This closes the rear of a microscope's lamp tube and carries the lamp, so that pulling it out brings the lamp along. Measure from the tube's rear end.

- **Tube:** 38 mm bore, 70 mm deep, 47 mm outside at the end. An M4 set screw comes through its wall 8 mm in.
- **Lamp socket:** ceramic, 20 mm across and 9 mm high, with two M2.5 x 10 screws 13 mm apart, their heads sunk so that 5 mm of each passes beyond the socket. Its cord leaves toward you.
- **Lamp:** 35 mm across, reaching 32 mm beyond the socket.
- **Cord:** 4 mm, gripped by a cable gland with an M8 thread 6 mm long, on the outside. People will tug at it.

The lamp gives off 2.5 W at 12 V. Forty a year are wanted.

What the cap needs is a good grip in the tube and a short path for heat, so it is a solid turned plug of 6061, anodised black like any part near the optics.

The plug is 37.9 mm across, to slide into the 38 mm bore, and 16 mm long. That puts the set screw at the middle of its length, where it cannot tilt the plug. Plug, socket and lamp together reach 16 + 9 + 32 = 57 mm into a bore of 70, so the lamp touches nothing in front.

A flange of 47 mm, flush with the tube, stops the plug at its depth and gives the fingers an edge. It is 4 mm thick, with a bevelled rim.

An 8 mm hole runs through the middle. The gland screws into its outer end, and the cord passes on to the socket. Two M2.5 holes, 8 mm deep and 13 mm apart, take the socket's screws with 3 mm to spare.

The model, in build123d:

```python
"""Lamp cap."""

from build123d import *

CAP_DEEP = 16
SOCKET_SCREWS = [(-6.5, 0), (6.5, 0)]
UP = (Align.CENTER, Align.CENTER, Align.MIN)
CUT = Mode.SUBTRACT


def holes(d, z0, z1, *places):
    """Holes from z0 to z1 in the piece being built."""
    with Locations(*(places or [(0, 0)])), Locations((0, 0, z0)):
        Cylinder(d / 2, z1 - z0, align=UP, mode=CUT)


def turned(*outline):
    """A piece revolved about z from (diameter, z) points."""
    with BuildPart() as piece:
        with BuildSketch(Plane.XZ):
            Polygon(*[(d / 2, z) for d, z in outline], align=None)
        revolve(axis=Axis.Z)
    return piece.part


with BuildPart() as cap:
    add(turned((0, -CAP_DEEP), (37.9, -CAP_DEEP), (37.9, 0), (47, 0), (47, 2.5), (44, 4), (0, 4)))
    holes(8, -CAP_DEEP, 4)
    holes(2.5, -CAP_DEEP, 8 - CAP_DEEP, *SOCKET_SCREWS)

result = cap.part
```
